- Job: turn the hollow input of the reducer that rolls a robot's forearm.
- Seat: the reducer's input hub, with a flat face 104 mm across, a 70 mm spigot 17 mm long, and six M6 threads on an 88 mm circle. Cables pass through its middle.
- Driven by a pinion of module 2 with 20 teeth and a 20° pressure angle, 84 mm from the hub's axis. The pinion's teeth run from 1 mm before the hub's face to 21 mm beyond it.
- Peak torque 51 N m, both ways, at up to 1,560 rpm, in grease.
- Room: 220 mm across.
- Quantity: 300 a year.

Centre distance and pinion settle the teeth: 84 − 20 = 64 mm pitch radius, so 64 teeth and a 132 mm tip diameter.

The gear is a plain ring 18 mm wide, which lies wholly within the pinion's face. The tooth force is 51 N m / 0.064 m = 800 N, or 22 MPa over width times module before the tooth's form is counted. Wear and reversing matter more than strength, so it is hobbed from 16MnCr5 and case hardened.

The 70 mm bore centres it on the spigot and is ground after hardening, so that the teeth run true. Six plain 6.6 mm holes take the screws. They leave nearly 6 mm of metal toward the bore and 14 mm toward the tooth roots, so the ring needs no separate flange, and friction under the screws carries the torque.

The model, in build123d:

```python
"""Roll gear."""

import math
from collections import namedtuple
from build123d import *

def ring(count, pcd, start=0.0, centre=(0, 0)):
    """Points evenly spaced on a bolt circle."""
    turns = [math.radians(start + 360 * k / count) for k in range(count)]
    return [(centre[0] + pcd / 2 * math.cos(t), centre[1] + pcd / 2 * math.sin(t)) for t in turns]


ORIGIN = (0, 0)
CLEAR = {3: 3.4, 4: 4.5, 5: 5.5, 6: 6.6, 8: 9, 10: 11, 12: 13.5, 16: 17.5, 20: 22}
SINK = {4: 8.5, 5: 9.5, 6: 11, 8: 15, 10: 18, 12: 21, 16: 26, 20: 36}
WASHER = {10: (10.5, 20, 2), 12: (13, 24, 2.5)}  # ISO 7089: bore, outside, thickness
Reducer = namedtuple("Reducer", "rim flange spigot length output bore case_m case_holes output_m output_holes dowel ratio rated peak")
RV4 = Reducer(288, (30, 60), 230, 90, 190, 70, 10, ring(12, 262, 15), 10, ring(12, 166, 15), (83, 0), 78, 1470, 3675)
Hollow = namedtuple("Hollow", "module teeth pinion width hub_d hub_at hub_m hub_holes tube tube_wall tube_length foot foot_m foot_holes seal")
HOLLOW4 = Hollow(2, 64, 20, 18, 104, 103, 6, ring(6, 88), 50, 3, 146, 100, 5, ring(4, 85, 45), (62, 7))
BACKLASH = 0.12


def spot(side, at, h):
    """The point at (u, v) across an axis, and h along it."""
    return Vector({"X": (h, at[0], at[1]), "Y": (at[0], h, at[1]), "Z": (at[0], at[1], h)}[side[-1]])


def sign(side):
    return -1 if side[0] == "-" else 1


def softened(solid, side, edge):
    """Rounds the rims of a prism: edge is one radius, or one for the low and one for the high end."""
    for end, radius in zip((0, -1), edge if isinstance(edge, tuple) else (edge, edge)):
        if radius:
            solid = solid.fillet(radius, solid.faces().sort_by(getattr(Axis, side[-1]))[end].edges())
    return solid


def disc(side, at, d, h0, h1, edge=0):
    start = Plane(spot(side, at, min(h0, h1)), spot(side, (1, 0), 0), spot(side, ORIGIN, 1))
    return softened(Solid.make_cylinder(d / 2, abs(h1 - h0), start), side, edge)


def polygon(points):
    """A lathe section of (radius, height) points."""
    return Face(Wire.make_polygon([(r, 0, h) for r, h in points]))


def cut(*solids):
    add(list(solids), mode=Mode.SUBTRACT)


def drill(side, points, d, h0, h1):
    cut(*[disc(side, p, d, h0, h1) for p in points])


def sink_d(m, washer=False):
    return WASHER[m][1] + 2 if washer else SINK[m]


def screw_holes(side, points, m, seat, far, sunk=0, washer=False):
    """Clearance holes from the heads' seat to the far face, counterbored where the heads are sunk."""
    drill(side, points, CLEAR[m], seat, far)
    if sunk:
        drill(side, points, sink_d(m, washer), seat, seat + sign(side) * sunk)


def gear_outline(module, teeth, h):
    """Involute teeth, 20 degrees, the first on +x."""
    pitch = module * teeth / 2
    base, tip, root = pitch * math.cos(math.radians(20)), pitch + module, pitch - 1.25 * module
    roll = lambda r: math.tan(a := math.acos(min(1, base / r))) - a
    half = lambda r: (math.pi * module / 2 - BACKLASH) / (2 * pitch) + roll(pitch) - roll(r)
    at = lambda r, a: Vector(r * math.cos(a), r * math.sin(a), h)
    start, edges = max(base, root), []
    for k in range(teeth):
        mid, radii = math.tau * k / teeth, (start, (start + tip) / 2, tip)
        rising, falling = [at(r, mid - half(r)) for r in radii], [at(r, mid + half(r)) for r in radii[::-1]]
        gap = [at(root, mid + half(start)), at(root, mid + math.tau / teeth - half(start))]
        edges += [Edge.make_three_point_arc(*rising), Edge.make_line(rising[2], falling[0]), Edge.make_three_point_arc(*falling), Edge.make_line(*gap)]
        if start > root:
            edges += [Edge.make_line(falling[2], gap[0]), Edge.make_line(gap[1], at(start, mid + math.tau / teeth - half(start)))]
    return Face(Wire(edges))


def cut_teeth(module, teeth, h0, h1):
    cut(disc("Z", ORIGIN, module * (teeth + 2) + 2, h0, h1) - Solid.extrude(gear_outline(module, teeth, h0), (0, 0, h1 - h0)))


def broken(section, edge=0.5):
    """A lathe section, anticlockwise, with its square outside corners chamfered."""
    out = []
    for before, (r, h), after in zip(section[-1:] + section, section, section[1:] + section[:1]):
        a, b = Vector(r - before[0], h - before[1]), Vector(after[0] - r, after[1] - h)
        if r > 0 and abs(a.dot(b)) < 1e-9 and a.cross(b).Z > 0 and min(a.length, b.length) > 2 * edge:
            out += [(r - edge * a.normalized().X, h - edge * a.normalized().Y), (r + edge * b.normalized().X, h + edge * b.normalized().Y)]
        else:
            out.append((r, h))
    return out


def stepped(outside, inside=None):
    """A section from steps (diameter, from, to), lowest first."""
    walk = lambda steps: [(d / 2, h) for d, h0, h1 in steps for h in (h0, h1)]
    return broken(walk(outside) + walk(inside or [(0, outside[0][1], outside[-1][2])])[::-1])


def gear_section(h, rv):
    return stepped([(h.module * (h.teeth + 2), 0, h.width)], [(rv.bore, 0, h.width)])


h = HOLLOW4
rv = RV4

with BuildPart() as gear:
    revolve(polygon(gear_section(h, rv)), Axis.Z)
    cut_teeth(h.module, h.teeth, -1, h.width + 1)
    screw_holes("Z", h.hub_holes, h.hub_m, h.width + 1, -1)

result = gear.part
```
